Last wheel of a walking toy's gear train; it turns the crank through a slipping clutch that sits inside it. Positions are along the crank axis from the middle of the gear frame.

- Frame: bore 6.1 mm, its hub's face at 1.3. A twin gear uses the same bore from the other side.
- Driving pinion: 10 teeth, module 0.5, 20°, shift +0.4, from 2.9 to 5.2, axis 9.55 mm away. Reduction 2.8. A larger wheel on the same pin overlaps this gear from 5.2 outward.
- Clutch: 4.0 mm hub from 0.1 to 2.3, then a body to 4.85 guided at 4.82 mm radius. Three sprung noses, 0.3 mm in radius, are centred at 4.9 mm radius. Each arm's root lies 82° anticlockwise from its nose, seen from outside, looking toward the frame.
- It should slip near 45 mN m, about equally both ways.
- 155 rpm, greased, 400,000 a year.

A reduction of 2.8 from 10 teeth asks for 28, and the centre distance agrees. The shift of −0.4 matches the pinion. Acetal suits both jobs, teeth and clutch track, and moulding forms both at once.

The gear is a cup. A 6 mm spigot runs in the frame and stops at 0.1, short of its twin. Above it a 9.8 mm pocket takes the clutch, and a 4.15 mm bore takes its hub. The teeth stand round the pocket's mouth, 1.8 mm wide, and end at 4.85, which leaves 0.35 mm to the wheel above.

Twelve notches, 0.35 mm deep, line the pocket; twelve divides by three, so all noses drop in together. Their flanks differ on purpose. A nose pushed toward its arm's root tends to jam, so that flank is a long ramp over 13.5° of arc. The other way the arm trails and gives easily, so that flank is steep. At least 0.85 mm of wall remains behind the notches.

The part in build123d (millimetres):

```python
"""Output gear."""

import math
from functools import cache
from build123d import *

PIVOT_PLAY = 0.15
LEAD = 0.3  # lead-in chamfer
MODULE, SHIFT, BACKLASH, PRESSURE_ANGLE = 0.5, 0.4, 0.05, 20
OUTPUT_TEETH = 28
WHEEL_W = 1.8
OUTPUT_X, OUTPUT_SPIGOT_D, OUTPUT_DRUM_D = (0.1, 1.4, 2.2, 4.85), 6, 12.2  # spigot, drum, clutch floor, outer face
CLUTCH_POCKET_D = 9.8
CLUTCH_HUB_D = 4
NOTCHES = 12
NOTCH = [(4.9, -14.5), (5.25, -1), (5.25, 3), (4.9, 5)]  # radius and angle; the flank that pushes an arm toward its root is the shallow one, or it would lock


def polar(r, degrees, centre=(0, 0)):
    return centre[0] + r * math.cos(math.radians(degrees)), centre[1] + r * math.sin(math.radians(degrees))


def outline(points):
    """A flat face through the points, facing +z."""
    area = sum(a[0] * b[1] - a[1] * b[0] for a, b in zip(points, [*points[1:], points[0]]))
    return Face(Wire.make_polygon(points if area > 0 else points[::-1]))


def turned(*profile):
    """A solid of revolution about z from (radius, z) points."""
    with BuildPart() as part:
        revolve(Plane.XZ * outline(profile), axis=Axis.Z)
    return part.part


def peg(d0, z0, d1, z1, lead=0):
    """A cone from z0 to z1, with a lead-in at its z1 end."""
    tip = [(d1 / 2, z1 - math.copysign(lead, z1 - z0)), (d1 / 2 - lead, z1)] if lead else [(d1 / 2, z1)]
    return turned((0, z0), (d0 / 2, z0), *tip, (0, z1))


def bore(d0, z0, d1, z1, blind=False, lead=LEAD):
    """A hole from z0 to z1, with a lead-in at each mouth."""
    step = math.copysign(lead, z1 - z0)
    end = [(d1 / 2, z1)] if blind else [(d1 / 2, z1 - step), (d1 / 2 + lead, z1)]
    return turned((0, z0), (d0 / 2 + lead, z0), (d0 / 2, z0 + step), *end, (0, z1))


def gear_outline(teeth, shift):
    """Involute teeth, the first of them on +x."""
    alpha, pitch = math.radians(PRESSURE_ANGLE), MODULE * teeth / 2
    base, root, tip = pitch * math.cos(alpha), pitch + MODULE * (shift - 1.25), gear_tip(teeth, shift)
    involute = lambda angle: math.tan(angle) - angle
    thick = MODULE * (math.pi / 2 + 2 * shift * math.tan(alpha)) - BACKLASH
    half = lambda r: math.degrees(thick / 2 / pitch + involute(alpha) - involute(math.acos(min(base / r, 1))))
    flank = [max(base, root), (max(base, root) + tip) / 2, tip]
    edges = []
    for k in range(teeth):
        middle, step = k * 360 / teeth, 360 / teeth
        edges += [Edge.make_three_point_arc(*[polar(r, middle + s * half(r)) for r in flank]) for s in (1, -1)]
        edges += [Edge.make_line(polar(root, middle + s * half(root)), polar(base, middle + s * half(base))) for s in (1, -1) if root < base]
        edges.append(Edge.make_three_point_arc(*[polar(tip, middle + s * half(tip)) for s in (-1, 0, 1)]))
        edges.append(Edge.make_three_point_arc(*[polar(root, middle + a) for a in (half(root), step / 2, step - half(root))]))
    return Face(Wire(edges))


def gear_tip(teeth, shift):
    return MODULE * (teeth / 2 + shift + (0.85 if shift > 0 else 1))


@cache
def make_output_gear():
    start, drum, floor, face = OUTPUT_X
    with BuildPart() as gear:
        add(peg(OUTPUT_SPIGOT_D, drum, OUTPUT_SPIGOT_D, start, LEAD / 2))
        add(peg(OUTPUT_DRUM_D, face - WHEEL_W, OUTPUT_DRUM_D, drum))
        extrude(Pos(0, 0, face - WHEEL_W) * gear_outline(OUTPUT_TEETH, -SHIFT), WHEEL_W, dir=(0, 0, 1))
        with BuildSketch(Plane.XY.offset(floor)):
            Circle(CLUTCH_POCKET_D / 2)
            with PolarLocations(0, NOTCHES):
                add(outline([(CLUTCH_HUB_D, 0), *[polar(*corner) for corner in NOTCH]]))
        extrude(amount=face - floor, mode=Mode.SUBTRACT)
        add(bore(CLUTCH_HUB_D + PIVOT_PLAY, floor, CLUTCH_HUB_D + PIVOT_PLAY, start, blind=True), mode=Mode.SUBTRACT)
    return gear.part


result = make_output_gear()
```
